We need the rear half of a bandsaw's box column, which also houses the starter. x = 0 is the wheel axles, y = 0 the column's front, z = 0 the floor. It spans x -474 to -264, z 47 to 2,066, and y 80, where the 4 mm front half ends, to 195. Band pull: 7 kN at x = 0.

On the rear face (x, z):
- Starter plate, 146 x 410, enters at (-369, 960). Cover 186 x 476: M5 at x ±84, z ±76 and ±228 from there.
- Junction box: M5 at (-386 ±40, 503 ±165), earth M5 (-349, 593), rail M4 (-386 ±31, 523).
- Cable inlet: window 64 x 26 at (-391, 104), M5 at (-391 ±32, 128).
- Gauge holder: M5 at (-396, 1,344.5) and (-396, 1,424.5).

On the right face, M12 x 1.5 cable glands at (y, z): (172, 414), (140, 438), (166, 1,795), (140, 2,036).

Sawdust must stay out. 500 yearly.

Two jobs meet here: carrying the band's bending moment and letting a wired starter in. A channel of 4 mm S235, laser-cut and folded, closes the column to a box when it is butt-welded to the front half.

The hatch opening is 150 x 440 mm, so the starter plate passes with 2 mm at each side. It lies in the middle of the rear wall, where bending hardly strains the metal. It takes 4 x 150³ / 12 = 1.1 million mm⁴ from the box's 22 million, or 5%.

The outer bend radius of 10 mm leaves a flat 190 mm wide. The 186 mm cover therefore lies flat all round and can seal against dust.

Screws and glands have their threads in the wall itself, since nuts inside a closed column would be out of reach. The M5 screws get five turns. These threads are drilled and tapped after folding.

The part in build123d (millimetres):

```python
"""Column back."""

from math import acos, sin, tan
from build123d import *

BASE_H = 47
COLUMN_X, COLUMN_T, COLUMN_R, HEIGHT = (-474, -264), 4, 10, 2066
COLUMN_SEAM = 80  # where its two channels are butt-welded and ground flush
COLUMN_MID = sum(COLUMN_X) / 2
INNER = COLUMN_X[1]
DEPTH = 195
GAUGE_XZ = (-396, 1620)
GAUGE_DISC = (23, 3.3)
GAUGE_DISC_Y = 282
GAUGE_HOLDER = (50, 120, 34)
GAUGE_HOLDER_T = 2
GAUGE_HOLDER_PITCH = 80
INLET_WAY = (64, 26)
BOX_XZ = (-386, 503)
BOX_SCREWS = (80, 330)
BOX_RAIL = -20
EARTH_SCREW = (37, -90)
INLET_XZ = (-391, 118)
INLET_BUSHES = [(20, 14), (-20, 14)]
INLET_SCREWS = [(-32, -10), (32, -10)]
DOOR_SWITCH_Z = (1880, 438)
WIRE_WAYS = [(172, 414), (140, DOOR_SWITCH_Z[1]), (166, 1795), (140, 2036)]
SMALL_GLAND = (12, 1.5)
HATCH_Z = 960
HATCH_WAY = (150, 440)
HATCH_SCREWS = [(x, y) for x in (-84, 84) for y in range(-228, 229, 152)]
DIN_SCREWS = [(-31, 0), (31, 0)]
ADD = Mode.ADD
CUT = Mode.SUBTRACT
RIGHT = (1, 0, 0)
BACK = (0, 1, 0)
UP = (0, 0, 1)
ALONG = {"x": RIGHT, "y": BACK, "z": UP}


def corners(size, centre=(0, 0)):
    return [(centre[0] + i * size[0] / 2, centre[1] + j * size[1] / 2) for i, j in ((-1, -1), (1, -1), (1, 1), (-1, 1))]


def panel(size, r=0, centre=(0, 0)):
    return [(*p, r) for p in corners(size, centre)]


def about(half, middle=0):
    return middle - half, middle + half


def across(axis, at):
    return {"x": Plane.YZ.offset(at), "y": Plane.XZ.offset(-at), "z": Plane.XY.offset(at)}[axis]


def outline(points):
    """A face through corners (u, v), rounded corners (u, v, radius) and middles of arcs (u, v, "arc")."""
    path = []
    for before, point, after in zip([points[-1], *points], points, [*points[1:], points[0]]):
        p, r = Vector(point[:2]), point[2] if len(point) > 2 else 0
        if r == "arc" or not r:
            path.append((p, bool(r)))
            continue
        a, b = (Vector(before[:2]) - p).normalized(), (Vector(after[:2]) - p).normalized()
        half = acos(a.dot(b)) / 2
        path += [(p + a * (r / tan(half)), False), (p + (a + b).normalized() * (r / sin(half) - r), True), (p + b * (r / tan(half)), False)]
    edges = []
    for (p, middle), (q, arc), (s, _) in zip(path, path[1:] + path[:1], path[2:] + path[:2]):
        if arc:
            edges.append(Edge.make_three_point_arc(p, q, s))
        elif not middle and (q - p).length > 1e-6:
            edges.append(Edge.make_line(p, q))
    face = Face(Wire(edges))
    return face if face.normal_at().Z > 0 else -face


def folded(path, t, r=None):
    """The section of a bent sheet: one face follows path, the metal lies to its left; r, or a point's third number, is the inner radius."""
    points = [Vector(p[:2]) for p in path]
    ways = [(b - a).normalized() for a, b in zip(points, points[1:])]
    near, far = [], []
    for given, p, a, b in zip(path, points, [ways[0], *ways], [*ways, ways[-1]]):
        q = p + Vector(-a.Y - b.Y, a.X + b.X) * (t / (1 + a.dot(b)))
        inner, turn = given[2] if len(given) > 2 else r or t, a.cross(b).Z
        radii = (0, 0) if abs(turn) < 1e-9 else (inner + t, inner) if turn > 0 else (inner, inner + t)
        near.append((p.X, p.Y, radii[0]))
        far.append((q.X, q.Y, radii[1]))
    return near + far[::-1]


def prism(axis, points, span, mode=ADD):
    """Sketches an outline, or a list of them, and extrudes it over span."""
    with BuildSketch(across(axis, min(span))) as sketch:
        add([outline(p) for p in (points if isinstance(points[0], list) else [points])])
    extrude(sketch.sketch, amount=abs(span[1] - span[0]), dir=ALONG[axis], mode=mode)


def boss(axis, places, d, span, mode=ADD):
    with BuildSketch(across(axis, min(span))) as sketch:
        with Locations(*places):
            Circle(d / 2)
    extrude(sketch.sketch, amount=abs(span[1] - span[0]), dir=ALONG[axis], mode=mode)


def drill(axis, places, d, span):
    boss(axis, places, d, span, CUT)


GAUGE_FOOT = GAUGE_DISC_Y + GAUGE_DISC[0] / 2 + GAUGE_HOLDER_T  # the holder's underside
GAUGE_HOLDER_SCREWS = [(GAUGE_XZ[0], z) for z in about(GAUGE_HOLDER_PITCH / 2, GAUGE_XZ[1] - GAUGE_FOOT + GAUGE_HOLDER[1] / 2)]

left, face, side = COLUMN_X[0], (DEPTH - COLUMN_T, DEPTH), (INNER - COLUMN_T, INNER)
with BuildPart() as column:
    prism("z", folded([(INNER, COLUMN_SEAM), (INNER, DEPTH), (left, DEPTH), (left, COLUMN_SEAM)], COLUMN_T, COLUMN_R - COLUMN_T), (BASE_H, HEIGHT))
    drill("y", corners(BOX_SCREWS, BOX_XZ) + [(x + u, z - v) for (x, z), places in ((INLET_XZ, INLET_SCREWS), (BOX_XZ, [EARTH_SCREW])) for u, v in places], 5, face)
    prism("y", panel(INLET_WAY, 12.9, (INLET_XZ[0], INLET_XZ[1] - INLET_BUSHES[0][1])), face, CUT)  # cable way
    drill("y", [(BOX_XZ[0] + u, BOX_XZ[1] - BOX_RAIL) for u, _ in DIN_SCREWS], 4, face)
    prism("y", panel(HATCH_WAY, 6, (COLUMN_MID, HATCH_Z)), face, CUT)  # the way to the starter
    drill("y", [(COLUMN_MID + u, HATCH_Z - v) for u, v in HATCH_SCREWS], 5, face)
    drill("y", GAUGE_HOLDER_SCREWS, 5, face)
    drill("x", WIRE_WAYS, SMALL_GLAND[0], side)  # tapped for the glands of the switches' cables

result = column.part
```
